A servo motor drives a robot's gear wheel through this pinion. Its teeth are set by the wheel: ten, module 1.25, pressure angle 20°, left-hand helix 20°, profile shift 0.6. They must reach from the shaft's front face to 20 mm ahead of it.

The shaft is 22 mm across at that face, so nothing can be cut past it once fitted. Measured inward from the face, its bore is 15 mm for the first 11.5 mm, then 12 mm down to 52 mm. A bearing sits on the shaft from 21.5 to 33.5 mm in, and its seat must not be swollen. A 4 mm pin crosses the shaft 42 mm in.

Peak torque is 13.5 N·m, in both directions, with 2,100 N across the middle of the teeth. Gear oil, 4,500 rpm. 2,000 a year.

The root circle is only 11.7 mm across, too small to bore, so the pinion carries its own shank. It is turned and hobbed in 16MnCr5, then case-hardened; the fits are ground.

A shoulder at the shaft's face would sit where bending peaks. Instead the teeth run on as stubs, ground to 15.03 mm, for 9 mm into the bore. With the support at mid-stub, 2,100 N × 14.5 mm bends the root circle at 195 MPa.

Behind the stubs an 11.5 mm waist, filleted 1.75 mm, lies below the root circle and gives the hob its run-out. It stays loose in the bore until 34.5 mm in, past the bearing, so the press fit cannot swell that seat. Then the 12.03 mm shank grips, and the cross pin secures it. The pin's hole, which the model shows finished, is drilled and reamed through shaft and shank together after pressing, so the shank is masked against carburizing and stays soft enough to drill.

At the full height of 17.3 mm the tips would be about 0.3 mm wide and would harden through. At 16.8 mm a land of 0.7 mm is left.

The model, in CadQuery:

```python
"""Pinion.

Its axis is Z, running into the shaft, whose front face lies at z = -63.5. A station is a place along Z.
"""

import math
import cadquery as cq

TIGHT = 0.03  # interference of press fits, added to the pinion's diameters
MODULE, TEETH, SHIFT, HELIX, PRESSURE_ANGLE = 1.25, 10, 0.6, -20, 20  # left-handed
PINION_D, PINION_TIP, SHAFT_FRONT = 16.8, -83.5, -63.5  # the tips are shortened to a land of 0.7
PINION_CENTRE_HOLE = 4
STUB_D = 15
STUB_L = 9
WAIST_D, WAIST_END = 11.5, -29
SHANK_D, SHANK_L = 12, 50
PIN_D = 4
PIN_AT = -21.5
PITCH_D = MODULE * TEETH / math.cos(math.radians(HELIX))
ROOT_D = PITCH_D - 2 * MODULE * (1.25 - SHIFT)


def lean(angle, length):
    """How far a face with that draft moves over the length."""
    return length * math.tan(math.radians(angle))


def polar(circle, angle):
    return circle / 2 * math.cos(math.radians(angle)), circle / 2 * math.sin(math.radians(angle))


def turned(rows):
    """A solid turned about Z, from rows of (diameter, station)."""
    section = cq.Workplane("XZ").polyline([(d / 2, station) for d, station in rows]).close()
    return section.revolve(360, (0, 0, 0), (0, 1, 0))


SHANK_END = SHAFT_FRONT + SHANK_L


def pinion_outline():
    """Transverse section of the involute teeth, which reach a little past the blank; the first tooth points along X."""
    pressure = math.atan(lean(PRESSURE_ANGLE, 1) / math.cos(math.radians(HELIX)))
    base, tip, root = PITCH_D / 2 * math.cos(pressure), PINION_D / 2 + 0.1, ROOT_D / 2
    at_base = (math.pi / 2 + 2 * lean(PRESSURE_ANGLE, SHIFT)) / TEETH + math.tan(pressure) - pressure
    rolls = [math.sqrt((tip / base) ** 2 - 1) * k / 5 for k in range(1, 6)]
    flank = [(root + 0.2, at_base), (base, at_base)] + [(base * math.hypot(1, t), at_base - t + math.atan(t)) for t in rolls]
    gap = 2 * math.pi / TEETH
    outline = cq.Workplane("XY", origin=(0, 0, PINION_TIP))
    for tooth in range(TEETH):
        def point(radius, angle):
            return polar(2 * radius, math.degrees(angle) + 360 * tooth / TEETH)
        outline = (
            outline.spline([point(r, -a) for r, a in flank])
            .threePointArc(point(tip, 0), point(tip, flank[-1][1]))
            .spline([point(r, a) for r, a in reversed(flank)])
            .threePointArc(point(root, gap / 2), point(flank[0][0], gap - flank[0][1]))
        )
    return outline.close()


STUB_END, WAIST_R = SHAFT_FRONT + STUB_L, (STUB_D - WAIST_D) / 2
TEETH_END = STUB_END + WAIST_R
TIP_CHAMFER = 0.5
HEAD_ROWS = [
    (PINION_D - 2 * TIP_CHAMFER, PINION_TIP),
    (PINION_D, PINION_TIP + TIP_CHAMFER),
    (PINION_D, SHAFT_FRONT),
    (STUB_D + TIGHT, SHAFT_FRONT),
    (STUB_D + TIGHT, STUB_END),
]
SHANK_ROWS = [(SHANK_D + TIGHT, WAIST_END), (SHANK_D + TIGHT, SHANK_END - 1.5), (SHANK_D - 0.8, SHANK_END)]
WAIST_RISE = 1.5  # length of the slope up to the shank


def make_pinion():
    length = TEETH_END - PINION_TIP
    twist = math.degrees(lean(HELIX, length) / (PITCH_D / 2))
    blank = (
        turned([(0, PINION_TIP), *HEAD_ROWS, (WAIST_D, STUB_END), (WAIST_D, WAIST_END - WAIST_RISE), *SHANK_ROWS, (0, SHANK_END)])
        .edges("%CIRCLE")
        .filter(lambda e: abs(e.Center().z - STUB_END) < 1e-3 and abs(2 * e.radius() - WAIST_D) < 1e-3)
        .fillet(WAIST_R)
    )
    shank = cq.Workplane("XY", origin=(0, 0, TEETH_END)).circle(PINION_D / 2 + 1).extrude(SHANK_L)
    centre_hole = turned([(0, PINION_TIP), (PINION_CENTRE_HOLE, PINION_TIP), (0, PINION_TIP + lean(60, PINION_CENTRE_HOLE / 2))])
    pin_hole = cq.Workplane("XZ", origin=(0, 0, PIN_AT)).circle(PIN_D / 2).extrude(SHANK_D, both=True)
    return (
        pinion_outline()
        .twistExtrude(length, twist)
        .union(shank)
        .intersect(blank)
        .cut(centre_hole)
        .cut(pin_hole)
    )


result = make_pinion()
```
